This gear tilts a welding cradle forward from 0 to 105°, and sits on its left, seen from the front. Datum: tilt axis, y rearwards, z up, cradle level.

- Pinion: 13 teeth, module 6, 25°, shift +0.25, teeth 55 wide, axis fixed at y 254, z −215.
- Cradle plate on your inner face: 17.5 holes at y −92, 100, 200, z 8 and 58; 16 mm pins at y −92 and 200, z 33. The upright is 57.8 from that plate.
- A 60 mm trunnion on the axis, which you locate. The flange of its bush, 90 across, stands 6.5 out of the upright towards you.
- Stop pin: 49.8 across, fixed in the upright 230 from the axis, 25° below horizontal at the rear, standing 25 out. It must stop you at −2° and 107°.
- Switch strips, 38 wide and flush with your outer face, lie at z 82, with M8 screws along their middle at y ±230 and ±260.

Torque is 9.2 kN m, 14.5 at the limit; the stop takes 103 kN. 60 a year.

The pinion is 333 from the axis, which makes this part of a 98-tooth wheel, shifted by −0.25. I saw it from 42CrMo4 plate, then mill, bore and hob it, and harden only the teeth that the pinion meets.

It is 50.8 thick: within the pinion's 55, and 7 clear of the upright, but only 0.5 clear of the bush's flange, so it can't be made thicker there. The web is left as thick as the teeth, so the outer face can hold the stop groove. That is 52 wide and 20 deep, on the 230 radius. Its ends meet the pin at −2° and 107°, and 29 mm of metal remains between it and the tooth roots.

The top is cut flat at 82 for the switch strips, which are screwed into blind M8 threads.

Six M16 threads clamp it to the plate. If they slipped at 14.5 kN m, the outer pin would carry about 58 kN.

CAD program (build123d, mm):

```python
"""Sector. In the cradle's y and z, with its outer face on z = 0."""

import math
from build123d import *

T51 = 50.8
THREADS = {3: (0.5, 3.4, 5.5, 2.5), 4: (0.7, 4.5, 7, 3), 6: (1, 6.6, 10, 5), 8: (1.25, 9, 13, 6), 10: (1.5, 11, 16, 8), 12: (1.75, 13.5, 18, 10), 16: (2, 17.5, 24, 14)}
LEAD_IN = 1
TILT_MAX, OVERRUN = 105, 2  # the limit switches end the tilt at 0 and TILT_MAX; the hard stops lie OVERRUN beyond them
TILT_MODULE = 6
SECTOR_TEETH = 98
TILT_PRESSURE = 25
TILT_SHIFT = 0.25
BACKLASH, ROOT_R, SECTOR_ROOT_R = 0.2, 2.5, 2.1
SECTOR_T = T51  # the width of its teeth; the web is left as thick
SECTOR_TOP = 82  # the flat ends in the root between two teeth
SECTOR_COLUMNS, SECTOR_ROWS = (-92, 100, 200), (8, 58)
SECTOR_BOLTS = [(y, z) for y in SECTOR_COLUMNS for z in SECTOR_ROWS]
SECTOR_PINS = [(y, sum(SECTOR_ROWS) / 2) for y in SECTOR_COLUMNS[::2]]  # one on each side of the trunnion
SECTOR_PIN_D = 16
STRIKER_SCREWS = (230, 260)
STRIKER_W = 38
STRIKER_THREAD = 14
STOP_R, STOP_ANGLE = 230, -25  # the pin's place, from the tilt axis
STOP_BORE = 50
STOP_PLAY = 0.2
STOP_GROOVE_W, STOP_GROOVE_DEPTH = 52, 20
STOP_PIN_D = STOP_BORE - STOP_PLAY
STOP_SLACK = math.degrees((STOP_GROOVE_W - STOP_PIN_D) / 2 / STOP_R)
STOP_GROOVE_FROM, STOP_GROOVE_TO = STOP_ANGLE - TILT_MAX - OVERRUN + STOP_SLACK, STOP_ANGLE + OVERRUN - STOP_SLACK
PIN_D = 60
BOTTOM = (Align.CENTER, Align.CENTER, Align.MIN)
CUT = Mode.SUBTRACT
SIDES = (-1, 1)


def drilled(points, d, start, end):
    """Plain holes along Z."""
    with Locations(*[(x, y, start) for x, y in points]):
        Cylinder(d / 2, end - start, align=BOTTOM, mode=CUT)


def lead_in(at, d, z, into, size=LEAD_IN):
    """Chamfers the mouth at z of a bore that runs along +Z (1) or -Z (-1)."""
    with Locations(Plane((*at, z), z_dir=(0, 0, into))):
        Cone(d / 2 + size, d / 2 - size, 2 * size, align=BOTTOM, mode=CUT)


def drill_depth(size, depth):
    """The full-diameter depth of the core hole under a blind thread."""
    return depth + 3 * THREADS[size][0]


def blind_thread(origin, into, size, depth):
    """A blind tapped hole: thread, core hole and the drill's point."""
    core, deep = size - THREADS[size][0], drill_depth(size, depth)
    with Locations(Plane(origin, z_dir=into)):
        Cylinder(size / 2, depth, align=BOTTOM, mode=CUT)
        Cylinder(core / 2, deep, align=BOTTOM, mode=CUT)
        with Locations((0, 0, deep)):
            Cone(core / 2, 0, core / 2 * math.tan(math.radians(20)), align=BOTTOM, mode=CUT)


def gear_face(module, teeth, shift=0.0, thinned=BACKLASH, tip=None, root=None, root_r=ROOT_R, angle=20):
    """The outline of an involute spur gear, with a tooth on +X."""
    pressure, pitch = math.radians(angle), module * teeth / 2
    base, tip, root = pitch * math.cos(pressure), tip or pitch + module * (1 + shift), root or pitch - module * (1.25 - shift)
    slope = lambda r: math.acos(base / max(r, base))
    involute = lambda a: math.tan(a) - a
    half = lambda r: (math.pi / 2 + 2 * shift * math.tan(pressure)) / teeth - thinned / (2 * pitch) + involute(pressure) - involute(slope(r))
    point = lambda r, a: Vector(r * math.cos(a), r * math.sin(a))
    foot = root + root_r * (1 - math.sin(slope(root)))  # where the root's fillet meets the flank
    toe = half(foot) + root_r * math.cos(slope(root)) / (root + root_r)
    low, step, edges = max(base, foot), 2 * math.pi / teeth, []
    radii = [low + (tip - low) * (k / 5) ** 1.5 for k in range(6)]
    for middle in (k * step for k in range(teeth)):
        for side in SIDES:
            edges.append(Edge.make_spline([point(r, middle + side * half(r)) for r in radii]))
            edges.append(Edge.make_tangent_arc(point(root, middle + side * toe), point(1, middle + side * (toe - math.pi / 2)), point(foot, middle + side * half(foot))))
            if foot < base:
                edges.append(Edge.make_line(point(foot, middle + side * half(foot)), point(base, middle + side * half(base))))
        edges.append(Edge.make_three_point_arc(point(tip, middle - half(tip)), point(tip, middle), point(tip, middle + half(tip))))
        edges.append(Edge.make_three_point_arc(point(root, middle + toe), point(root, middle + step / 2), point(root, middle + step - toe)))
    return Face(Wire.combine(edges)[0])


def stop_groove():
    """In the cradle's y and z."""
    with BuildSketch() as groove:
        SlotArc(Edge.make_circle(STOP_R, start_angle=STOP_GROOVE_FROM, end_angle=STOP_GROOVE_TO), STOP_GROOVE_W)
    return groove.sketch


groove = stop_groove()
with BuildPart() as sector:
    extrude(gear_face(TILT_MODULE, SECTOR_TEETH, -TILT_SHIFT, root_r=SECTOR_ROOT_R, angle=TILT_PRESSURE), amount=SECTOR_T, dir=(0, 0, 1))
    split(bisect_by=Plane.XZ.offset(-SECTOR_TOP))
    extrude(groove, amount=STOP_GROOVE_DEPTH, dir=(0, 0, 1), mode=CUT)
    drilled([(0, 0)], PIN_D, 0, SECTOR_T)
    lead_in((0, 0), PIN_D, SECTOR_T, -1)
    drilled(SECTOR_BOLTS, 16, 0, SECTOR_T)
    drilled(SECTOR_PINS, SECTOR_PIN_D, 0, SECTOR_T)
    for y in STRIKER_SCREWS:
        for end in (-1, 1):
            blind_thread((end * y, SECTOR_TOP, STRIKER_W / 2), (0, -1, 0), 8, STRIKER_THREAD)

result = sector.part
```
